Please design the post that carries a rubber buffer on a robot's inner arm. When the elbow folds too far, the outer arm's side runs into the buffer.

The post stands on a machined spot, Ø26, with an M10 thread in its centre; take the spot's floor as zero. The outer arm's underside passes 21 mm above it, and its side wall rises from there. The buffer is a bought urethane ring, 40 mm outside, 16 mm bore, 18 mm high. All of its height should meet that wall.

Full motor torque pushes sideways with 0.86 kN, and a runaway with an estimated 7.7 kN. The post must be replaceable from above with the arm in place. We build 300 robots a year, one post in each.

The heights settle most of it. A foot 21 mm high brings the ring level with the arm's underside, and an 18 mm spigot above it fills the ring, 39 mm in all.

The foot is Ø24, nearly the full width of the spot, because width is what resists tipping. The push acts at the ring's middle, 30 mm up: 0.86 kN × 30 mm is 26 N m. Over the foot's 12 mm radius that needs 2.2 kN of clamping, and keeping the foot from sliding needs about 6 kN, little for an M10 screw. In a runaway the post may slip and bend its screw, which then comes out from above.

The spigot is Ø16.5, so the ring is stretched on and stays put without glue; a 0.5 mm chamfer starts it. An 11 mm bore passes the screw and leaves a 2.75 mm wall. It is turned from C45 bar, drilled and parted off.

CAD program (OpenSCAD, mm):

```openscad
// Elbow stop. The post that carries the elbow's buffer ring.

$fn = 96;

lead_in = 0.5;
clear_m10 = 11;
buffer_h = 18;
buffer_post = 16.5;         // the ring is stretched onto the post, and lies on its foot
buffer_foot = [24, 21];

// Revolves an outline of (diameter, z) about z.
module turned(profile) {
    rotate_extrude()
        polygon([for (p = profile) [p[0] / 2, p[1]]]);
}

d = buffer_foot[0];
h = buffer_foot[1];

turned([
    [clear_m10, 0],
    [d, 0],
    [d, h],
    [buffer_post, h],
    [buffer_post, h + buffer_h - lead_in],
    [buffer_post - 2 * lead_in, h + buffer_h],
    [clear_m10, h + buffer_h]
]);
```
